- The output face of a welding robot's last axis, to which users bolt the torch.
- Tool side: ISO 9409-1-63-4-M6, with a 40 mm recess 6 mm deep, four M6 and a 6 mm dowel on a 63 mm circle.
- Gear side, 15 mm behind the tool face: an output ring 76 mm across, with twelve M4 threads on a 57 mm circle. The gear's fixed housing begins 3 mm behind the ring's face, and its fast input shaft, 35 mm across, stands 1 mm out of it.
- Through the middle: a torch cable, 20 mm across, in a liner of 26 mm bore. The liner has a 40.04 mm collar, from 2 to 7 mm in front of the gear's face, and must be held by it.
- Loads: 120 N across the face, 34 N·m peak torque.
- Zeroing: a two-pin gauge puts one 4 mm pin into the flange's edge, opposite the dowel and 7.5 mm behind the tool face, and the other into the wrist's housing.
- Gear grease behind, kept in by flange sealant on the gear's face; spatter in front; 300 a year.

Two bolt circles, 57 and 63 mm, lie almost on top of each other in only 15 mm of depth. Turning the gear's pattern by 15° puts four of its twelve threads at the same angles as the tool's M6 holes, 3 mm nearer the middle. I leave those four out and use the other eight.

Eight M4 screws are ample: at a cautious 4 kN each and 0.15 friction, they hold 8 × 4,000 × 0.15 × 0.0285 ≈ 137 N·m against 34. Their heads sink 6 mm into the tool face.

The flange is turned from C45, because users will screw tools on and off its threads. It is 80 mm across, and a 2.5 mm rim centres it over the gear's output.

A 40 mm seat, 7 mm deep, takes the liner's collar as a press fit up to a shoulder. With the 6 mm tool recess opposite, 2 mm of metal remains there, bored 26 mm. All screw and dowel holes are made in one set-up.

The model, in build123d:

```python
"""Tool flange. The gear's output face is z = 0, and the tool face looks up at z = 15."""

import math
from collections import namedtuple
from build123d import *

PITCH = {3: 0.5, 4: 0.7, 5: 0.8, 6: 1, 8: 1.25, 10: 1.5, 12: 1.75, 16: 2}
TAP_DRILL = {3: 2.5, 4: 3.3, 5: 4.2, 6: 5, 8: 6.8, 10: 8.5, 12: 10.2, 16: 14}
CLEAR = {3: 3.4, 4: 4.5, 5: 5.5, 6: 6.6, 8: 9, 10: 11, 12: 13.5, 16: 18}
COUNTERBORE = {3: 6, 4: 8, 5: 9.5, 6: 11, 8: 15, 10: 18, 12: 20, 16: 32}
POINT, HSS_POINT = 0.182, 0.3  # height of a 140 and of a 118 degree drill point, by its diameter
NORMAL = {"+X": (1, 0, 0), "-X": (-1, 0, 0), "+Y": (0, 1, 0), "-Y": (0, -1, 0), "+Z": (0, 0, 1), "-Z": (0, 0, -1)}
Holes = namedtuple("Holes", "kind plane points size depth sunk", defaults=[0])  # kind: tap, tap through, gland, clear, drill, ream, ream to point, ream through
Wave = namedtuple("Wave", "od flange pcd screws body depth out_z length bore shaft out_d out_pcd out_screws out_screw in_d in_pcd screw")


def facing(way, x=0, y=0, z=0):
    """The plane through a point that looks along +X, -Y and so on."""
    return Plane((x, y, z), (0, 1, 0) if way[1] == "X" else (1, 0, 0), NORMAL[way])


def ring(pcd, count, start=0):
    return [(pcd / 2 * math.cos(a), pcd / 2 * math.sin(a)) for a in (math.radians(start + 360 * k / count) for k in range(count))]


def radial(radius, degrees, z):
    """The plane that touches a piece which is turned about Z."""
    return Plane(Rot(0, 0, degrees) * facing("+X", x=radius, z=z).location)


def master_hole(plane):
    """At a wrist axis' zero, two of these stand in line across its seam and take a two-pin gauge."""
    return Holes("ream to point", plane, [(0, 0)], 4, 4)


WAVE_25 = Wave(115, 9, 102, 12, 90, 27.5, 21, 55.5, 29, 35, 76, 57, 12, 4, 42, 35.5, 4)  # J6: sized by the torch cable that goes through it
WAVE_PILOT = 2.5  # how deep an output face sits in the piece that it carries
J6_SEAT_X = 104
FLANGE_X = 140
J6_OUT_X = J6_SEAT_X + WAVE_25.out_z
FLANGE_R, FLANGE_PCD, RECESS_D, RECESS_DEPTH = 40, 63, 40, 6
FLANGE_T, OUTPUT_TURN = FLANGE_X - J6_OUT_X, 15
J6_BORE = 26
COLLAR_D = 40
COLLAR_TO = 7
FLANGE_PROFILE = [(J6_BORE / 2, COLLAR_TO), (COLLAR_D / 2, COLLAR_TO), (COLLAR_D / 2, 0, -0.5), (WAVE_25.out_d / 2, 0), (WAVE_25.out_d / 2, -WAVE_PILOT, -0.5), (FLANGE_R, -WAVE_PILOT, -0.3), (FLANGE_R, FLANGE_T, -0.5), (RECESS_D / 2, FLANGE_T, -0.5), (RECESS_D / 2, FLANGE_T - RECESS_DEPTH), (J6_BORE / 2, FLANGE_T - RECESS_DEPTH)]
FLANGE_HOLES = Holes("clear", Plane.XY.offset(FLANGE_T), [p for k, p in enumerate(ring(WAVE_25.out_pcd, WAVE_25.out_screws, OUTPUT_TURN)) if k % 3 != 1], WAVE_25.out_screw, FLANGE_T, FLANGE_T - 9)
FLANGE_TAPS = Holes("tap through", FLANGE_HOLES.plane, ring(FLANGE_PCD, 4, 45), 6, FLANGE_T)
FLANGE_DOWEL = Holes("ream", FLANGE_HOLES.plane, [(FLANGE_PCD / 2, 0)], 6, 7)
FLANGE_MASTER = master_hole(radial(FLANGE_R, 180, FLANGE_T / 2))


def segments(points, closed=True):
    """Lines and arcs (start, end, middle or None) through corners (u, v) or (u, v, radius); a negative radius is a chamfer."""
    ends = []
    for k, corner in enumerate(points):
        here, size = Vector(*corner[:2]), corner[2] if len(corner) > 2 else 0
        if not size:
            ends.append((here, here, None))
            continue
        back, on = ((Vector(*points[j % len(points)][:2]) - here).normalized() for j in (k - 1, k + 1))
        half = math.acos(back.dot(on)) / 2
        leg = size / math.tan(half) if size > 0 else -size
        ends.append((here + back * leg, here + on * leg, here + (back + on).normalized() * (size / math.sin(half) - size) if size > 0 else None))
    links = [(a[1], b[0], None) for a, b in zip(ends, ends[1:] + ends[:1])]
    path = [part for pair in zip(ends, links) for part in pair][: None if closed else -1]
    return [(a, b, middle) for a, b, middle in path if (b - a).length > 1e-6]


def outline(points, plane=Plane.XY):
    with BuildSketch(plane) as sketch:
        with BuildLine():
            for a, b, middle in segments(points):
                Line(a, b) if middle is None else ThreePointArc(a, middle, b)
        make_face()
    return sketch.sketch


def section_plane(plane):
    """The plane that holds the radius and the axis of what is turned about the normal of another."""
    return Plane(plane.origin, plane.x_dir, -plane.y_dir)


def turned(profile, plane=Plane.XY, mode=Mode.ADD):
    """Revolves (radius, height) corners about the plane's normal."""
    revolve(outline(profile, section_plane(plane)), Axis(plane.origin, plane.z_dir), mode=mode)


def drill_depth(holes):
    """How deep the drill's full diameter goes. In a tapped hole, sunk is the depth of a passage behind the thread."""
    if holes.kind == "tap":
        return holes.sunk or holes.depth + 2.5 * PITCH[holes.size]
    return holes.depth + (holes.kind == "ream")


def hole_profile(holes):
    size, depth, deep = holes.size, holes.depth, drill_depth(holes)
    if holes.kind == "tap":
        wall = [(size / 2, 0), (size / 2, -depth), (TAP_DRILL[size] / 2, -depth), (TAP_DRILL[size] / 2, -deep)]
        return [(0, 0), *wall, (0, -deep - POINT * TAP_DRILL[size])]
    if holes.kind == "ream":
        return [(0, 0), (size / 2, 0), (size / 2, -depth), (size / 2 - 0.1, -depth), (size / 2 - 0.1, -deep), (0, -deep - POINT * (size - 0.2))]
    if holes.kind == "ream to point":
        return [(0, 0), (size / 2, 0), (size / 2, -depth), (size / 2 - 0.1, -depth), (0, -depth - HSS_POINT * (size - 0.2))]
    radius = (CLEAR[size] if holes.kind == "clear" else size) / 2
    mouth = [(COUNTERBORE[size] / 2, 0), (COUNTERBORE[size] / 2, -holes.sunk), (radius, -holes.sunk)] if holes.sunk else [(radius, 0)]
    return [(0, 0), *mouth, (radius, -depth), (0, -depth)]


def drilled(*patterns):
    tools = []
    for holes in patterns:
        tool = Solid.revolve(outline(hole_profile(holes), Plane.XZ).face(), 360, Axis.Z)
        tools += [holes.plane.location * Pos(u, v) * tool for u, v in holes.points]
    add(tools, mode=Mode.SUBTRACT)


def turned_piece(profile, *patterns):
    with BuildPart() as piece:
        turned(profile)
        if patterns:
            drilled(*patterns)
    return piece.part


result = turned_piece(FLANGE_PROFILE, FLANGE_HOLES, FLANGE_TAPS, FLANGE_DOWEL, FLANGE_MASTER)
```
